Design the lever that raises a mower's cutting deck. It turns on a fixed 6 mm pin. On one side, 45 mm from the pin, a nut on a vertical screw moves ±13 mm. The nut has 6 mm trunnions, 26 mm over their ends, and a body 16.1 mm wide between them.

On the other side lies the deck's arm, which turns on the same pin. Its two sides are 35.4 mm apart inside. Between them, starting 8 mm from the pin's axis, is a flat web whose underside is 1.4 mm below that axis when everything is level, clear for 28 mm from the pin over the middle 25 mm of its width. Push that web up, but leave the arm free to lift away when the deck meets a hump.

If the deck jams, the nut pulls down with 290 N. The lever is in a dry housing, and we need 20,000 a year.

The arm must be free to lift, so the lever only touches it: a nose with a flat top lies under the web and reaches 22 mm from the pin.

A jam puts 290 × 45 / 22 = 590 N on the nose when the lever is level, and 640 N at the ends of its swing. The lever is two 4 mm cheeks, and under the nose's root they run down to 13 mm below the pin, 11.6 mm deep. Bending there stays under 60 MPa, which glass-filled nylon bears.

The cheeks are 16.6 mm apart, so they guide the nut's body. Their tail slots are 6.2 mm wide and open at the end, because the trunnion slides nearly 2 mm outward as the lever swings. A 2.8 mm web ties the cheeks together. The hub is 12 mm across and 34.6 mm long, which centres the lever between the arm's sides. It is moulded, parted on its middle; two slides form the bore and slots.

The model, in CadQuery:

```python
"""Lift lever. It turns on the arm's pin, with the nut's trunnions in its forked tail. The arm only rests on its nose, so the deck can ride up."""

import math
import cadquery as cq

FORK_IN = 23
PIN_D = 6
PIN_BUSH = (PIN_D, 8, 4)
EYE_FACE = FORK_IN - 1.3
TAIL_ARM = 45
ARM_WEB = 2.8
TRUNNION = 6
TAIL_IN = 8.3
TAIL_H = 17
LEVER_NOSE = 22
LEVER_KEEL = 13  # how far the lever runs down below the pin's axis, at the root of its nose


high, seat, end = TAIL_H / 2, -ARM_WEB / 2, TAIL_ARM + 8
side_view = [(-LEVER_NOSE, seat), (0.1 - LEVER_NOSE, -6), (-10, -LEVER_KEEL), (0, -LEVER_KEEL), (12, -high), (end - 0.2, -high), (end, 0), (end - 0.2, high), (0, high), (-6.4, 3), (-7, seat)]

# The two cheeks, leaning in by their draft above and below the pin's axis
cheeks = [(0, side * (TAIL_IN + 2)) for side in (1, -1)]
lever = (
    cq.Workplane("XY")
    .pushPoints(cheeks).rect(200, 4).extrude(high + 1, taper=1)
    .pushPoints(cheeks).rect(200, 4).extrude(-LEVER_KEEL - 1, taper=1)
    .intersect(cq.Workplane("XZ").polyline(side_view).close().extrude(100, both=True))
)

# The eye and the web between the cheeks
eye = cq.Workplane("XZ").circle(6).extrude(EYE_FACE - PIN_BUSH[2] - 0.4, both=True)
web = cq.Workplane("XY").box(30, 2 * TAIL_IN + 2, ARM_WEB).translate((17, 0, 0))
lever = lever.union(eye).union(web)

# The trunnions' slot, open at the tail
tail_slot = (
    cq.Workplane("XY")
    .box(24, 80, TRUNNION + 0.2)
    .edges("|Y").fillet(TRUNNION / 2)
    .translate((TAIL_ARM + 8.5, 0, 0))
)

# The pin's hole, widening from the middle to both ends
bore = (PIN_D + 0.15) / 2
mouth = bore + 40 * math.tan(math.radians(0.5))
pin_hole = (
    cq.Workplane("XY")
    .polyline([(0, -40), (mouth, -40), (bore, 0), (mouth, 40), (0, 40)])
    .close()
    .revolve(360, (0, 0, 0), (0, 1, 0))
)

result = lever.cut(tail_slot).cut(pin_hole)
```
